Between a plug-in switch box and a busway duct sits a shallow housing that seats on the duct and carries the plug contacts. Measure from the middle phase contact. Three insulating shrouds, 52 mm along the duct by 31 across, pass through at 45.5 mm pitch; a bare neutral blade, 24 x 2.5 mm, passes at 74 across and needs 6 mm of air; an earth tongue, 14 x 1.5 mm, passes at -68 across, 13.5 toward the line end. M4 studs hold the contacts at 26 along and 22.75 across, both ways; a fifth holds the earth tongue at -78.5 across, 13.5 toward the line end. Live screw heads stand 16.4 mm behind the face's inner side and need 4 mm to an insulated surface 1.2 mm below the back plate's front. The back plate is 262 mm long, with 178 mm free between other parts. On each side wall a clamp pivots 188.5 mm toward the load end and 12 behind the face, pulling with 1,250 N. We need 1,000 a year.

The housing is a spacer that takes the clamp pull into the back plate, so it becomes a pan folded from one sheet and welded on by its four lips. DC01 at 1.5 mm folds and welds easily. At each pivot, 1,250 N on an 8.7 x 1.5 mm clinch hole is 96 MPa.

Depth follows from the live screws. At 21 mm the face's inner side is 19.5 above the plate; adding 1.2 and taking off 16.4 leaves 4.3 mm of air.

The pan is 175 mm wide in the 178 available and uses the plate's full 262 mm of length.

Shroud openings are 53 x 32 mm, half a millimetre clear all round. The neutral gets 37 x 18 mm, which leaves at least 6.2 mm to the blade. The earth slot is 14.4 x 7.5 mm.

The outline and openings are laser cut; stud holes are drilled to size so that the self-clinching studs grip.

The model, in build123d:

```python
"""Stab housing.

The origin is the middle of the face's outer side: x runs toward the line end, y across, z toward the back plate.
The middle phase contact is at x = 90.5, y = 0.
"""

from build123d import *

SHEET = 1.5
PLATE = 2
M4_HOLE = 4.5
DEPTH = 160
BACK_X = DEPTH + PLATE
BACK_Z = 142
BACK_LENGTH = 262
HOUSING_X, HOUSING_HALF = 183, 87.5
STAB_Z, STAB_PITCH = 232.5, 45.5
STAB_Y = [-STAB_PITCH, 0, STAB_PITCH, 74]  # the fourth is the bare neutral
SHROUD = (52, 31)
SHROUD_R = 5
STUDS = [(z, s * STAB_PITCH / 2) for z in (-26, 26) for s in (-1, 1)]
STAB_W = 24
EARTH_Y, EARTH_Z, EARTH_W, EARTH_STUD = -68, 246, 14, -10.5
HANGER_PIVOT = (171, 44)
CLINCH_HOLE = 8.7


def bent(plane, path, t, width, radii=None):
    """A strip along its middle line, centred on the plane. The inside radius is one thickness unless given."""
    with BuildPart() as strip:
        with BuildSketch(plane):
            with BuildLine():
                FilletPolyline(path, radius=[r + t / 2 for r in radii or [t] * (len(path) - 2)])
            trace(line_width=t)
        extrude(amount=width / 2, both=True)
    return strip.part


def both_sides(path):
    return [(-u, v) for u, v in reversed(path)] + path


def holes(plane, d, points, reach=4):
    """Pierces the piece being built, within reach of the plane."""
    with Locations(plane), Locations(*points):
        Cylinder(d / 2, 2 * reach, mode=Mode.SUBTRACT)


def pan(length, width, depth):
    """Four lips folded up from one sheet; the end lips close over the side lips."""
    with BuildPart() as part:
        add(bent(Plane.XZ, both_sides([(length / 2 - SHEET / 2, z) for z in (SHEET / 2, depth)]), SHEET, width - 5 * SHEET))
        add(bent(Plane.YZ, both_sides([(width / 2 - SHEET / 2, z) for z in (SHEET / 2, depth)]), SHEET, length - 5 * SHEET))
        with BuildSketch(Plane.XY.offset(2 * SHEET)):
            with GridLocations(length - SHEET, 0, 2, 1):
                Rectangle(SHEET, width - SHEET)
            with GridLocations(0, width - SHEET, 1, 2):
                Rectangle(length - 2 * SHEET - 1, SHEET)
        extrude(amount=depth - 2 * SHEET)
    return part.part


with BuildPart() as part:
    add(pan(BACK_LENGTH, 2 * HOUSING_HALF, HOUSING_X - BACK_X))
    with BuildSketch():
        with Locations(*[(STAB_Z - BACK_Z, y) for y in STAB_Y[:3]]):
            RectangleRounded(SHROUD[0] + 1, SHROUD[1] + 1, SHROUD_R)
        with Locations((STAB_Z - BACK_Z, STAB_Y[3] - 1.5)):
            RectangleRounded(STAB_W + 13, 18, 2)
        with Locations((EARTH_Z - BACK_Z, EARTH_Y)):
            Rectangle(EARTH_W + 0.4, 7.5)
    extrude(amount=SHEET, mode=Mode.SUBTRACT)
    holes(Plane.XY, 4, [(STAB_Z - BACK_Z + z, y) for z, y in STUDS] + [(EARTH_Z - BACK_Z, EARTH_Y + EARTH_STUD)])
    holes(Plane.XZ.offset(HOUSING_HALF), M4_HOLE, [(100, 9)])
    holes(Plane.XZ, CLINCH_HOLE, [(HANGER_PIVOT[1] - BACK_Z, HOUSING_X - HANGER_PIVOT[0])], HOUSING_HALF)

result = part.part
```
